Inside a 600 V switch box, the neutral busbar needs an insulating support. Positions are from the lower left corner of the box's cover, seen from the front.

- Four M6 standoffs on the earthed back wall end in one plane, at x = 70 and 120, z = 160 and 288. Your part sits on their ends.
- The bar, 40 × 5 mm copper, lies behind that plane. It runs level at z = 229, then rises to the right at 45°. Two M6 screws at x = 72 and 96 go into its threads.
- The cable lug stands on the bar's front, x = 22 to 54.
- A steel screen at x = 253 has a notch from z = 145 to 346, where the bar passes. Close as much of it as you can.

A cable may pull on the lug with 300 N, at x = 38. 400 a year; warm, dry air.

A flat board does it, with the bar hung behind and the screws put in from the front. I rout it from 10 mm GPO-3, a glass polyester that insulates and resists flame and needs no mould at this volume.

The pull on the lug levers over the nearer bar screw: 300 × 58 / 24 = 725 N, midway between standoffs 128 mm apart. Counting only the strip of board from its edge to the second screw, less the holes, the stress is about 50 MPa. Ten millimetres is therefore enough.

The left edge is at x = 58, 4 mm clear of the lug. The right edge runs to x = 251, 2 mm short of the screen, and the board's ends stop 1 mm inside the notch. Above z = 300 only a tongue 34 mm wide continues, since nothing but the notch needs covering there. All six holes are 6.6 mm and the corners are rounded to suit the cutter.

CAD program (build123d, mm):

```python
"""Neutral base, drawn lying on its back: the brief's z is y here, and z = 0 is the face on the standoffs."""

from build123d import *

BOARD = 10
SCREEN_X = 253
SCREEN_NOTCH = (145, 346)
NEUTRAL_Z = 229
NEUTRAL_SCREW_X = (72, 96)
STANDOFFS = [(x, z) for x in (70, 120) for z in (160, 288)]


def patch(xs, ys, r=0, mode=Mode.ADD):
    with Locations((sum(xs) / 2, sum(ys) / 2)):
        if r:
            RectangleRounded(xs[1] - xs[0], ys[1] - ys[0], r, mode=mode)
        else:
            Rectangle(xs[1] - xs[0], ys[1] - ys[0], mode=mode)


def holes(d, points, plane=Plane.XY, depth=None):
    with Locations(plane), Locations(*points):
        Hole(d / 2, depth)


with BuildPart() as p:
    with BuildSketch() as s:
        patch((58, SCREEN_X - 2), (SCREEN_NOTCH[0] + 1, 300))
        patch((SCREEN_X - 36, SCREEN_X - 2), (300, SCREEN_NOTCH[1] - 1))  # fills the screen's notch
        fillet(s.vertices(), 3.5)
    extrude(amount=BOARD)
    holes(6.6, STANDOFFS + [(x, NEUTRAL_Z) for x in NEUTRAL_SCREW_X])

result = p.part
```
